A vehicle's rocking axle swings on two short pins, one at each face of the axle. This part holds a pin in the axle's upright web.

- The web is 30 mm thick S355 plate with a 100 mm hole. Take its inner face as z = 0 and its outer face as z = −30.
- The pin is 79.92 in diameter and enters from the inner side. It must be removable.
- Its head is 140 in diameter and 15 thick, with six 13.5 mm holes on a 112 circle. Shims of 0.5 to 6 mm go under the head.
- The bearing that loads the pin is centred at z = −62. It carries 64 kN vertically, while the axle rocks ±1.8°.
- Nothing may stand out past the web's outer face.
- Outdoor use.
- Quantity: 60 a year.

The load overhangs the web, so the length of the bore matters most. A pin held in the 30 mm web alone would see about 277 MPa at the edge of the hole: 64 kN spread over 80 × 30, plus its 47 mm lever. I therefore turn a boss with a 160 × 25 flange on the inner face and a 98 mm spigot reaching 29 mm into the web. The bore is then 54 long, and the same sum gives about 114 MPa even if the screws take no share.

The spigot has 1 mm of room all round in its hole and stops 1 mm short of the outer face. The flange is welded to the web, so the steel is S355 from hollow bar.

Six M12 threads go through the flange on the 112 circle, just outside the spigot. The 80 mm bore gives the pin 0.08 mm of play, so it can be drawn.

CAD program (CadQuery, mm):

```python
"""Pivot boss."""

import cadquery as cq

PIVOT_D = 80
PIVOT_CIRCLE = 112
PIVOT_BOSS, BOSS_SPIGOT = (160, 25), (98, 29)

boss = (
    cq.Workplane("XY")
    .circle(PIVOT_BOSS[0] / 2)
    .extrude(PIVOT_BOSS[1])
    .faces("<Z")
    .workplane(origin=(0, 0, 0))
    .circle(BOSS_SPIGOT[0] / 2)
    .extrude(BOSS_SPIGOT[1])
    .faces(">Z")
    .workplane(origin=(0, 0, 0))
    .hole(PIVOT_D)
)
boss = boss.faces(">Z").edges().chamfer(1)
boss = boss.faces("<Z").edges(cq.selectors.RadiusNthSelector(-1)).chamfer(1)
boss = (
    boss.faces(">Z")
    .workplane(origin=(0, 0, 0))
    .polarArray(PIVOT_CIRCLE / 2, 30, 360, 6)
    .hole(12)
)

result = boss
```
